Left half of a spray robot's hollow upper arm, 40 a year. Origin: shoulder axis and joint plane; x to the elbow, y to the arm's back, z outward.

- **Root:** an 80 mm crank, 22 mm to each side, swings inside. Its taper bearing (cup Ø68) backs at z 53 and wedges the halves apart. The shoulder's drive flange sits at z 62: Ø60 pilot, twelve M8 on 86.
- **Elbow, x 970:** a Ø25 pin clamps a spacer at z 61. The forearm is 58 mm to each side.
- **Stops:** 40 × 26 × 51 mm buffers, up to 10 kN. The crank's flank strikes one 65 mm out, at −33°, z 18. The forearm's underside, 52 mm off its axis, strikes the other 215 mm from the elbow, folded 141°, z 43.
- **Cables:** Ø25 grips at (165, 66) and (600, 36); access from the back near x 755.
- **Shield:** M5 at x 450 and 575, y −200.

Peak drive is 700 N m. Wet mist.

A shell split along the arm's middle gives access to crank, rod and cables. I cast it in A356 in sand, with 6 mm walls that draft away from the joint plane. Joint face and bearing seats are then milled.

It widens from 56 mm at the root to 85 at the elbow. Inside, the crank has a slot to z 25, 3 mm clear, and the forearm a mouth to z 66, 8 mm clear.

Fins 9 mm thick carry seventeen M6 screws. Two 6 mm dowels locate the halves, one in a hole and one in a slot, so small spacing errors don't bind. Two M10 screws in posts beside the bearing hold the halves against its thrust.

Each buffer stands against a cast lug and is struck end on, so its screw takes none of the blow. Ribs hold the cable grips, and a partition keeps the slack away from the push rod. A round boss on the back opens for inspection.

The model, in CadQuery:

```python
"""Left upper arm. The finished solid is mirrored, so its elbow lies at x -970: the brief's x runs the other way."""

import math
import cadquery as cq

SLIP = 0.02
CAST_BITE = 0.05
DRAFT, LEAD_IN = 1.5, 0.5
DOWEL_FLOAT = 1
PITCH = {4: 0.7, 5: 0.8, 8: 1.25}
UPPER_ARM = 970
LEAN = 34.6
DROOP = 38.5
ELBOW_RANGE = (-46, 64)
OVERRUN = 1.5
ACROSS_X = (1, 0, 0)
BELOW = (0, 0, -1)


def at(x, y, z, way=(0, 0, 1)):
    """A place on a face, its z pointing out of the metal."""
    return cq.Plane(origin=(x, y, z), normal=way).location


def spots(points, z, way=(0, 0, 1)):
    return [at(x, y, z, way) for x, y in points]


def polar(radius, angle):
    return radius * math.cos(math.radians(angle)), radius * math.sin(math.radians(angle))


def swung(x, y, angle, about=0):
    """A point of a link, turned about a pivot on the x axis."""
    c, s = polar(1, angle)
    return about + x * c - y * s, x * s + y * c


def circle(pcd, count, start=0):
    return [polar(pcd / 2, start + 360 * k / count) for k in range(count)]


def cut_each(body, tool, places):
    return body.cut(cq.Compound.makeCompound([tool.moved(place) for place in places]))


def drill(body, places, d, depth, through=False, lead=0, tap=False):
    """Cuts these holes in the body. A blind thread runs out in its core hole."""
    deep = depth + through
    body = cut_each(body, cq.Solid.makeCylinder(d / 2, deep + 1, cq.Vector(0, 0, -deep)), places)
    if lead:
        cone = cq.Solid.makeCone(d / 2 - lead, d / 2 + 1.5 * lead, 2.5 * lead, cq.Vector(0, 0, -2 * lead))
        body = cut_each(body, cone, places)
    if tap:
        core = round(d - PITCH[d] + 0.01, 1)
        run_out = 2 * PITCH[d]
        body = cut_each(body, cq.Solid.makeCylinder(core / 2, run_out, cq.Vector(0, 0, -depth - run_out)), places)
    return body


def rect(x0, x1, y0, y1, r=0):
    return [(x0, y0, r), (x1, y0, r), (x1, y1, r), (x0, y1, r)]


def outline(sketch, corners, inset=0):
    """A closed wire through (x, y, radius) corners that run counter-clockwise, drawn in by inset."""
    points, turns = [cq.Vector(c[0], c[1], 0) for c in corners], []
    for k, corner in enumerate(corners):
        come = (points[k] - points[k - 1]).normalized()
        go = (points[(k + 1) % len(points)] - points[k]).normalized()
        turn = math.atan2(come.cross(go).z, come.dot(go))
        inward = cq.Vector(-(come + go).y, (come + go).x, 0).normalized()
        tip = points[k] + inward * (inset / math.cos(turn / 2))
        r = max(corner[2] - math.copysign(1, turn) * inset, 2) if len(corner) > 2 and corner[2] else 0
        leg = r * abs(math.tan(turn / 2))
        middle = tip + inward * math.copysign(r / math.cos(turn / 2) - r, turn)
        turns.append((tip - come * leg, middle, tip + go * leg, r))
    sketch = sketch.moveTo(turns[-1][2].x, turns[-1][2].y)
    for start, middle, end, r in turns:
        sketch = sketch.lineTo(start.x, start.y)
        if r:
            sketch = sketch.threePointArc((middle.x, middle.y), (end.x, end.y))
    return sketch.close()


def block(corners, z0, z1, draft=0, inset=0):
    """The outline raised from z0 to z1, drawn in by the draft."""
    return outline(cq.Workplane("XY", origin=(0, 0, z0)), corners, inset).extrude(z1 - z0, taper=draft)


def post(body, points, d, z0, z1):
    """Adds drafted round bosses that stand on z0 and are d across at z1."""
    high = abs(z1 - z0)
    spread = high * math.tan(math.radians(2))
    way = cq.Vector(0, 0, 1 if z1 > z0 else -1)
    for x, y in points:
        body = body.union(cq.Workplane(obj=cq.Solid.makeCone(d / 2 + spread, d / 2, high, cq.Vector(x, y, z0), way)))
    return body


TAPER_OD = 68  # outside diameter
TAPER_T = 19  # width in all, back to back
BUFFER_WIDE = 40
BUFFER_HIGH = 26
BUFFER_BLOCK = 45
BUFFER_PLATE = 3
BUFFER_THREAD = 15
LUG_STOCK = 3
BUFFER_LONG = BUFFER_BLOCK + 2 * BUFFER_PLATE
SEAT_CUT, SEAT_CUT_DEEP = rect(-30, 30, 0, 15, 7), BUFFER_HIGH / 2 + 1  # faces a lug


def behind_stop(stop, along, behind):
    turn, side, out, aside, z, about = stop
    return swung(out + along, side * (aside + BUFFER_LONG + behind), turn, about)


def stop_plan(stop, *sizes):
    """A rectangle, along a buffer's seat and behind it."""
    side = stop[1]
    return [(*behind_stop(stop, along, behind), r) for along, behind, r in rect(*sizes)][::side]


def stop_seat(stop):
    """Its z runs along the buffer, and its y toward the robot's middle."""
    turn, side, out, aside, z, about = stop
    x, y = behind_stop(stop, 0, 0)
    u, v = polar(1, turn - 90 * side)
    return cq.Plane(origin=(x, y, z), xDir=(v, -u, 0), normal=(u, v, 0)).location


DRIVE_ANGLE = 180
SECTOR_POSE = DRIVE_ANGLE - 9
CRANK_FACE = 22
CRANK_SLOT = 25
CONE_BACK = 34
HUB_FACE = 62
HUB_PILOT = 60
CUP_BACK = CONE_BACK + TAPER_T
SECTOR_PCD, SECTOR_BOLT_COUNT = 86, 12
CRANK = 80
CRANK_LAG = 5
CRANK_ARM = 22
CRANK_POSE = -DROOP - CRANK_LAG
ARM_PLAN = [(-52, -46, 42), (330, -140, 150), (1034, -82, 56), (1034, 54, 50), (690, 108, 30), (255, 115, 120), (-52, 41, 50)]
ROOT_HALF, ELBOW_HALF, ARM_WALL, MOUTH_HALF, FIN_HALF = 56, 85, 6, 66, 9
FIN = [(140, 70), (1000, 55), (1000, 80, 14), (690, 132, 40), (250, 140, 130), (140, 108, 16)]
FRONT_FIN = [(200, -100), (200, -130, 12), (326, -162, 120), (705, -131, 12), (705, -100)]
FIN_PITCH = 57
FIN_BOLTS = [(167 + FIN_PITCH * k, y) for k, y in enumerate((101, 116, 126, 126, 125, 124, 123, 123, 122, 120))] + [(840, 96), (910, 85), (975, 72), (225, -124), (335, -146), (520, -134), (688, -121)]
ROOT_TIES, TIE_POST, TIE_SINK, ROOT_FLOOR = [(54, 32), (128, 40)], 22, 11, 36
FIN_DOWELS = [(280, -136), (650, -124)]  # pressed into the right half; the left has a hole and a slot
SHIELD_OFF, SHIELD_POSTS = 200, (450, 575)
CAP_PLACE = cq.Location((755, 97.8, 0)) * cq.Location((0, 0, 0), (0, 0, 1), -8.9) * cq.Location((0, 0, 0), (1, 0, 0), -90)
CAP_BOSS, CAP_SCREW = 40, (0, -33)
ELBOW_PIN_D = 25
FORK_FACE = 61
SPOT_FACE = 1
CABLE_GRIPS = [(165, 66), (600, 36)]
GRIP_D = 25
GRIP_RIB = 12
PARTITION = rect(CABLE_GRIPS[1][0] - GRIP_RIB, 885, 10, 18, 3)
FORE_LOW, FOLD_STOP_OUT, LUG_HALF, LUG_DEEP = 52, 215, BUFFER_WIDE / 2 + 3, 27
# turn, side, out, aside, z, about
ELBOW_STOPS = [(CRANK_POSE + LEAN - 90 + ELBOW_RANGE[1] + OVERRUN, 1, CRANK - 15, CRANK_ARM, CRANK_FACE - 4, 0),
               (LEAN - 90 - DROOP + ELBOW_RANGE[0] - OVERRUN, -1, FOLD_STOP_OUT, FORE_LOW, 43, UPPER_ARM)]


def arm_shape(inset):
    """A half's outside, or its room: it widens from the root to the elbow's fork."""
    above = outline(
        cq.Workplane("XZ", origin=(0, 200, 0)),
        [(-100, ROOT_HALF), (200, ROOT_HALF, 500), (650, ELBOW_HALF, 500), (1100, ELBOW_HALF), (1100, 120), (-100, 120)],
        -inset,
    ).extrude(400)
    return (
        block(ARM_PLAN, 0, ELBOW_HALF + 5, DRAFT, inset)
        .cut(above)
        .edges()
        .filter(lambda e: e.BoundingBox().zmin > 1 and not (e.BoundingBox().xlen < 0.1 and e.Length() > 100))
        .fillet(10 - inset)
    )


def arm_skin():
    skin = arm_shape(0)
    for fin in (FIN, FRONT_FIN):
        skin = skin.union(block(fin, 0, FIN_HALF, DRAFT))
    for x in SHIELD_POSTS:
        skin = skin.union(block(rect(x - 12, x + 12, -SHIELD_OFF, -115), 0, 16))
    cone = cq.Solid.makeCone(54, 40, CAP_BOSS + 8).moved(CAP_PLACE * cq.Location((0, 0, -8)))
    upper = cq.Workplane("XY", origin=(755, 100, 0)).box(200, 200, 100, centered=(True, True, False))
    skin = skin.union(cq.Workplane(obj=cone).intersect(upper))
    return post(skin, [(0, 0)], 100, ROOT_HALF - 12, HUB_FACE)


def arm_casting():
    opens, folds = ELBOW_STOPS
    fold_low = folds[4] - BUFFER_HIGH / 2

    room = arm_shape(ARM_WALL)
    room = room.cut(block(rect(-100, 50, -150, 150), ELBOW_HALF, CRANK_SLOT, 3))
    room = room.cut(block(rect(UPPER_ARM - 32, 1100, -150, 150), ELBOW_HALF, MOUTH_HALF, 3))
    tie_end = ROOT_TIES[1][0] + 16
    room = room.cut(block([(40, -25), (tie_end, 10, 10), (tie_end, 150), (40, 150)], ROOT_HALF, ROOT_FLOOR, 3))
    for x, y in CABLE_GRIPS:
        room = room.cut(block(rect(x - GRIP_RIB / 2 - 1.5, x + GRIP_RIB / 2 + 1.5, y - 24, 150, 3), ELBOW_HALF, 0, 1))
    room = room.cut(block(PARTITION, ELBOW_HALF, 0, 1))
    for rib in ((-6, 4, 0, 95), (0, 140, 8, 18)):  # from the folding stop's lug to partition and wall
        room = room.cut(block(stop_plan(folds, *rib), ELBOW_HALF, fold_low + 4, 1))

    half = arm_skin().cut(room)
    half = cut_each(half, cq.Solid.makeCylinder(26.5, CAP_BOSS + 14), [CAP_PLACE * cq.Location((0, 0, -12))])
    half = half.cut(block([(-100, -200), (200, -200), (200, -60), (20, 20), (20, 100), (-100, 100)], 0, CRANK_SLOT, 3))  # the crank swings here
    half = half.cut(block([(732, -200), (1100, -200), (1100, 120), (1002, 120), (1002, 75), (988, 0), (732, 0)], 0, MOUTH_HALF, DRAFT))  # mouth for the forearm
    half = post(half, [(UPPER_ARM, 0)], 40, MOUTH_HALF, FORK_FACE)
    half = post(half, ROOT_TIES, TIE_POST, ROOT_HALF - ARM_WALL / 2, 0)
    half = half.union(block(stop_plan(opens, -LUG_HALF, LUG_HALF, -LUG_STOCK, LUG_DEEP, 4), ROOT_FLOOR + 1, 0, 1))
    half = half.union(block(stop_plan(folds, -LUG_HALF, LUG_HALF, -LUG_STOCK, LUG_DEEP, 4), ELBOW_HALF - ARM_WALL / 2, fold_low, 1))
    return drill(half, [at(x + GRIP_RIB, y, 0, ACROSS_X) for x, y in CABLE_GRIPS], GRIP_D, 2 * GRIP_RIB, through=True)


piece = arm_casting()

# the buffers' seats
seats = [stop_seat(stop) for stop in ELBOW_STOPS]
seat_cut = block(SEAT_CUT, -BUFFER_HIGH, SEAT_CUT_DEEP).val()
piece = cut_each(piece, seat_cut, [seat * cq.Location((0, 0, 0), (1, 0, 0), 90) for seat in seats])

# bearing seats, elbow pin and the ties' counterbores
piece = drill(piece, [at(0, 0, CRANK_SLOT, BELOW)], TAPER_OD - CAST_BITE, CUP_BACK - CRANK_SLOT, lead=LEAD_IN)
piece = drill(piece, [at(0, 0, HUB_FACE)], HUB_PILOT, HUB_FACE - CUP_BACK, through=True, lead=LEAD_IN)
piece = drill(piece, [at(UPPER_ARM, 0, ELBOW_HALF)], 54, SPOT_FACE)
piece = drill(piece, [at(UPPER_ARM, 0, FORK_FACE, BELOW)], ELBOW_PIN_D, ELBOW_HALF - SPOT_FACE - FORK_FACE, through=True, lead=LEAD_IN)
piece = drill(piece, spots(ROOT_TIES, ROOT_HALF), 17.5, TIE_SINK)

# a reamed hole for one dowel, and a slot that points at it for the other
piece = drill(piece, spots(FIN_DOWELS[:1], 0, BELOW), 6, FIN_HALF, through=True, lead=LEAD_IN)
(hole_x, hole_y), (slot_x, slot_y) = FIN_DOWELS
slot_d = 6 + SLIP
slot_place = cq.Plane(origin=(slot_x, slot_y, 0), xDir=(hole_x - slot_x, hole_y - slot_y, 0), normal=BELOW)
slot = cq.Workplane(slot_place).slot2D(DOWEL_FLOAT + slot_d, slot_d).extrude(-(FIN_HALF + 1))
slot_lead = (
    cq.Workplane(slot_place)
    .workplane(offset=-LEAD_IN)
    .slot2D(DOWEL_FLOAT + slot_d, slot_d)
    .workplane(offset=1.5 * LEAD_IN)
    .slot2D(DOWEL_FLOAT + slot_d + 3 * LEAD_IN, slot_d + 3 * LEAD_IN)
    .loft(ruled=True)
)
piece = piece.cut(slot).cut(slot_lead)

# screw holes
piece = drill(piece, spots(FIN_BOLTS, 0, BELOW), 6.6, FIN_HALF, through=True)
piece = drill(piece, seats, 8, BUFFER_THREAD, tap=True)
piece = drill(piece, [at(x, -SHIELD_OFF, 8, (0, -1, 0)) for x in SHIELD_POSTS], 5, 12, tap=True)
piece = drill(piece, [CAP_PLACE * cq.Location((*CAP_SCREW, CAP_BOSS))], 4, 10, tap=True)
piece = drill(piece, spots(ROOT_TIES, 0, BELOW), 11, ROOT_HALF - TIE_SINK, through=True)
piece = drill(piece, spots(circle(SECTOR_PCD, SECTOR_BOLT_COUNT, SECTOR_POSE - 90 + LEAN), HUB_FACE), 8, 19, tap=True)

# a left piece is the right one mirrored in x
result = piece.mirror("YZ")
```
